Water enters this duct from the side, passes a propeller and leaves as the jet that drives a pool robot. From its mounting face, the propeller, 63.6 mm across with a 13 mm hub, turns between 25.2 and 37.2 mm. Four 2.9 mm screws at 39.5 mm radius hold the duct to a motor cap. A nozzle collar turns by hand on its outside; the collar's bore is 70 mm near its front, widening to 70.8 mm at the rear, 61 mm from the face, and a sponge ring pushes back on the duct's end at 94.6 mm with 25 N. An outer sleeve is screwed on at two points, 48.5 mm either side of the axis and 29.2 mm up. A 12 mm test finger must not reach the blades through the intake. Chlorinated water; 80,000 a year.

The intake must let the flow in and keep fingers out, so the tube stands on a cage of 28 fins. The gaps are about 6.5 mm at their widest where the cage is narrowest inside, about half the test finger. Together they open some 3,700 mm², more than the 3,300 mm² of water passage round the hub, so the cage is not the throttle.

The tube's wall is 2.5 mm. Its 0.7° draft follows the collar's bore, which keeps 0.3 mm between them along the whole length. At the propeller it leaves about 1.2 mm round the blade tips.

A foot ring 2.5 mm thick takes the four screws. Two lugs, each a boss with a rib back to the tube, carry the sleeve.

ABS is stiff enough for the ring's 25 N and moulds to a steady size. The core forms the bore, and the cavity forms the fins and shuts off on the core between them, so the cage needs no slides.

CAD program (FreeCAD, mm):

```python
"""Duct. A tube on a cage of fins: the water enters by slots 6.3 to 6.5 mm wide inside, which keep fingers from the propeller.

Z runs along the duct's axis, the way the jet leaves. The mounting face lies at Z = 82.78 (DUCT_FOOT), not at 0.
"""

import FreeCAD as App
import Part
from FreeCAD import Vector
import math

THIN = 2.5
SMALL_PILOT = 2.3
SMALL_CLEAR = 3.3
SMALL_BOSS = 6.6
SLEEVE_REAR = 112
SLEEVE_EAR = 48.5
DUCT_R, DUCT_REAR, DUCT_FRONT, GUARD_FINS, GUARD_RING = 34.7, 106, 177.4, 28, (36.8, 43.4)
PORT_END = 77
PORT_SCREW_R = 39.5
PLATE_T = 2.28
CAP_FOOT = PORT_END + PLATE_T
CAP_FLANGE = 3.5
DUCT_FOOT = CAP_FOOT + CAP_FLANGE


def tan(degrees):
    return math.tan(math.radians(degrees))


def polar(radius, degrees):
    return radius * math.cos(math.radians(degrees)), radius * math.sin(math.radians(degrees))


def peg(d0, d1, z0, z1):
    """A round pin along Z, d0 across at z0 and d1 at z1."""
    if z1 < z0:
        d0, d1, z0, z1 = d1, d0, z1, z0
    if d0 == d1:
        return Part.makeCylinder(d0 / 2, z1 - z0, Vector(0, 0, z0))
    return Part.makeCone(d0 / 2, d1 / 2, z1 - z0, Vector(0, 0, z0))


def boss(d, tip, root):
    """A screw boss, d across at its tip, drafted toward its root."""
    return peg(d, d + 2 * tan(0.65) * abs(root - tip), tip, root)


def pilot(d, mouth, floor, draft=0.65):
    """A cored hole with a lead-in at its mouth."""
    lead = math.copysign(0.4, floor - mouth)
    core = peg(d, d - 2 * tan(draft) * abs(floor - mouth - lead), mouth + lead, floor)
    return core.fuse(peg(d + 0.8, d, mouth, mouth + lead))


def rib(x0, x1, y0, y1, tip, root, draft=0.6):
    """A rib along Z with these sizes at its tip, drafted toward its root."""
    grow = tan(draft) * abs(root - tip)
    sections = []
    for g, z in ((0, tip), (grow, root)):
        points = [Vector(x0 - g, y0 - g, z), Vector(x1 + g, y0 - g, z), Vector(x1 + g, y1 + g, z), Vector(x0 - g, y1 + g, z)]
        sections.append(Part.makePolygon(points + points[:1]))
    return Part.makeLoft(sections, True, True)


def across(points, y0, y1):
    """An outline of (x, z) points drawn along Y."""
    outline = Part.makePolygon([Vector(x, y0, z) for x, z in points + points[:1]])
    return Part.Face(outline).extrude(Vector(0, y1 - y0, 0))


def around(shape, count):
    """Copies of a shape, evenly spaced about Z."""
    return [shape.rotated(Vector(0, 0, 0), Vector(0, 0, 1), 360 * k / count) for k in range(count)]


PORT_SCREWS = [polar(PORT_SCREW_R, a) for a in (45, 135, 225, 315)]
DUCT_REAR_R = DUCT_R + tan(0.7) * (DUCT_FRONT - DUCT_REAR)


def guard_bore():
    """The room inside the intake guard."""
    return peg(2 * GUARD_RING[0], 2 * DUCT_REAR_R, DUCT_FOOT, DUCT_REAR)


r_rear, ring, top = DUCT_REAR_R, GUARD_RING[1], SLEEVE_REAR - 1
fin = across([(DUCT_R - 1, DUCT_FOOT), (ring - 1, DUCT_FOOT), (r_rear + 2, top), (DUCT_R - 1, top)], -2, 2).common(rib(0, 50, -0.7, 0.7, top, DUCT_FOOT))

duct = peg(2 * ring, 2 * ring - 0.1, DUCT_FOOT, DUCT_FOOT + THIN)
duct = duct.multiFuse([peg(2 * r_rear, 2 * DUCT_R, DUCT_REAR, DUCT_FRONT)] + around(fin, GUARD_FINS)).removeSplitter()

# lugs for the sleeve
ear = Vector(SLEEVE_EAR, 0, 0)
lugs = around(rib(DUCT_R - 1, SLEEVE_EAR - 2, -0.8, 0.8, SLEEVE_REAR, DUCT_FOOT), 2)
lugs += around(boss(SMALL_BOSS, SLEEVE_REAR, DUCT_FOOT).translated(ear), 2)
duct = duct.multiFuse(lugs).removeSplitter()
for hole in (pilot(SMALL_PILOT, SLEEVE_REAR, SLEEVE_REAR - 9), peg(4, 3.6, DUCT_FOOT, SLEEVE_REAR - 11)):
    duct = duct.cut(around(hole.translated(ear), 2))

duct = duct.cut([guard_bore(), peg(2 * (r_rear - THIN), 2 * (DUCT_R - THIN), DUCT_REAR, DUCT_FRONT)])
screw_hole = peg(SMALL_CLEAR, SMALL_CLEAR, DUCT_FOOT, DUCT_FOOT + THIN)
duct = duct.cut([screw_hole.translated(Vector(x, y, 0)) for x, y in PORT_SCREWS])

result = duct.removeSplitter()
Part.show(result)
```
